- Keeps a small LED board in its pocket in a model truck's bumper or tail bar.
- Datum: back of the board, at its centre; z toward the pocket's mouth, mm.
- Pocket: 6.5 square, printed, its mouth at z 3.5. Nothing may stand out of it.
- Board: 6 x 6 x 1, facing away from the cover, 0.2 W.
- Its flat lead of three wires, 2.1 x 0.7, leaves the middle of the back and is already soldered on.
- Holds against vibration and a light tug on the lead.
- Pocket sizes scatter from print to print.
- Four per truck, 600 a year.

There is no room for a screw beside a 6 mm board, so the cover is a plug that holds by friction. A plain square would be loose in one pocket and stuck in the next. I make the body 5.7 mm square and give it eight ribs, two on each side, that reach 6.7 mm. They crush by 0.2 mm in a true pocket. Printed pockets easily vary by 0.1 mm either way, and in one of 6.6 mm, ribs that reach only 6.58 mm would leave 0.02 mm of play, so that the cover could shake out. Mine still have 0.1 mm to crush in that pocket, and 0.3 mm in one of 6.4 mm. The ribs taper at the end that goes in first.

It is 3.5 mm deep, from the board to the pocket's mouth. As the lead is already on the board, the cover can't be threaded over it. A slot 2.6 mm wide runs from just past the middle out through one side, so the cover slips over the wires sideways.

PETG, printed flat and solid in 0.1 mm layers, forms the ribs cleanly.

The part in build123d (millimetres):

```python
"""Lamp cover. Pushed in behind a lamp; the lead lies in its slot."""

from build123d import *

DOWN = (0, 0, -1)
ADD = Mode.ADD
CUT = Mode.SUBTRACT
FOOT = (Align.CENTER, Align.CENTER, Align.MIN)
TIGHT = 0.2  # what the ribs crush by, across a true pocket
LEAD = 0.4
RIB_D, RIB_H = 1.2, 0.4  # crush ribs take up the printer's scatter in a press fit
LAMP_POCKET = 6.5
LAMP_COVER = 3.5


def facing(at, way):
    return Plane(origin=at, z_dir=way).location


def block(x0, x1, y0, y1, z0, z1, mode=ADD):
    with Locations(((x0 + x1) / 2, (y0 + y1) / 2, (z0 + z1) / 2)):
        Box(abs(x1 - x0), abs(y1 - y0), abs(z1 - z0), mode=mode)


def boss(at, way, d, length):
    with Locations(facing(at, way)):
        Cylinder(d / 2, length, align=FOOT)


def peg(at, way, d, length):
    """A pin with a lead-in at its tip."""
    boss(at, way, d, length - LEAD)
    with Locations(facing(Vector(at) + Vector(way) * (length - LEAD), way)):
        Cone(d / 2, d / 2 - LEAD, LEAD, align=FOOT)


side, ribs = LAMP_POCKET - 2 * RIB_H, (LAMP_POCKET + TIGHT - RIB_D) / 2
with BuildPart() as cover:
    Box(side, side, LAMP_COVER, align=FOOT)
    for a in (-2, 2):  # crush ribs
        for b in (-ribs, ribs):
            peg((a, b, LAMP_COVER), DOWN, RIB_D, LAMP_COVER)
            peg((b, a / 2, LAMP_COVER), DOWN, RIB_D, LAMP_COVER)
    block(-1.3, 1.3, -1, side, 0, LAMP_COVER, CUT)

result = cover.part
```
